A patrol robot shows an amber light at the corner of its body, and this piece closes the opening in the skin and holds the lamp. Seen from the side, the opening is 60 mm high, with 8 mm corners; from its upright inner edge it runs to the left, 82 mm along the bottom and 78 mm along the top. The skin is 3 mm thick. It runs nearly flat for 27 mm from that inner edge, then turns round a corner of 57 mm radius. Behind the skin at least 12 mm is free above and below the opening. The lamp has a body of 10 mm diameter, 13 mm long, and is fitted from inside. The outside must lie flush, since people brush past indoors. We need 80 a year.

The lens has to continue a curved skin and carry a lamp socket on its back. Printing in translucent resin makes both in one piece, without a mould for 80 a year.

The outer face copies the skin and, seen from the side, stops 0.5 mm short of the opening all round. A flange 2.4 mm thick laps 7 mm behind the skin at the top, bottom and inner edge, and gives the glue its area. With the 3 mm skin and a 0.1 mm glue line, this makes the lens 5.5 mm thick.

The socket stands 20 mm from the inner edge at mid height, on the nearly flat part, so the lamp goes in square to the side. It is 15 mm across with a bore of 10.2 mm, 14 mm deep, for the 13 mm body, which is glued in. About 9 mm of resin remains in front of the lamp to spread its light.

The model, in CadQuery:

```python
"""Corner lens, drawn in its place on the robot.

The origin lies on the floor under the robot's middle; x points out through this side, y to the rear, z up.
The opening's inner edge lies at y = -205, its mid height at z = 437.
"""

import math
import cadquery as cq

WIDTH = 480
WALL = 3
BOND = 0.1
FRONT_CROWN = 3000  # radius of the front, seen from above
SILL_TOP = 385
NECK = 1084
TRUNK = [(256, 238, 300, 57, 1), (SILL_TOP, 240, 298, 57, 1), (540, 238, 286, 58, 2), (700, 231, 269, 60, 3), (890, 217, 247, 62, 4), (NECK + 16, 200, 221.5, 64, 5)]
LENS_Z, LENS_HIGH, LENS_Y = 437, 60, (205, 285)  # corner lamps


def plan(z, half_width, half_depth, radius, bulge, inset):
    """A level section of the tower: crowned front and rear, sides that bulge."""
    x, crown = half_width - inset - bulge, FRONT_CROWN - inset
    y = half_depth - inset - crown + math.sqrt(crown**2 - x**2)
    wire = (
        cq.Workplane("XY")
        .moveTo(-x, -y)
        .threePointArc((0, -(half_depth - inset)), (x, -y))
        .threePointArc((x + bulge, 0), (x, y))
        .threePointArc((0, half_depth - inset), (-x, y))
        .threePointArc((-(x + bulge), 0), (-x, -y))
        .close()
        .val()
    )
    face = cq.Face.makeFromWires(wire)
    face = face.fillet2D(radius - inset, face.Vertices())
    return face.outerWire().moved(cq.Location((0, 0, z)))


def trunk(inset=0):
    """The trunk as one solid, or what lies so far inside it."""
    sections = [plan(z + (inset if k == 0 else 0), *row, inset) for k, (z, *row) in enumerate(TRUNK)]
    return cq.Workplane(obj=cq.Solid.makeLoft(sections))


def lens_prism(end, grow=0):
    """A corner lamp's outline, seen from the side, run through the wall; end is -1 at the front."""
    low, high = LENS_Z - LENS_HIGH / 2 - grow, LENS_Z + LENS_HIGH / 2 + grow
    inner, outer = LENS_Y[0] - grow, LENS_Y[1] + grow
    corners = [(end * y, z) for y, z in ((inner, low), (outer + 2, low), (outer - 2, high), (inner, high))]
    return (
        cq.Workplane("YZ", origin=(192, 0, 0))
        .polyline(corners)
        .close()
        .extrude(250 - 192)
        .edges("|X")
        .fillet(8 + grow)
    )


end = -1
lens_socket = cq.Workplane("YZ", origin=(WIDTH / 2 - 24, end * (LENS_Y[0] + 20), LENS_Z))

flange = lens_prism(end, 7).intersect(trunk(WALL + BOND))

result = (
    lens_prism(end, -0.5)
    .intersect(trunk())
    .union(flange)
    .cut(trunk(WALL + 2.5))
    .union(lens_socket.circle(7.5).extrude(20))
    .cut(lens_socket.circle(10.2 / 2).extrude(14))
)
```
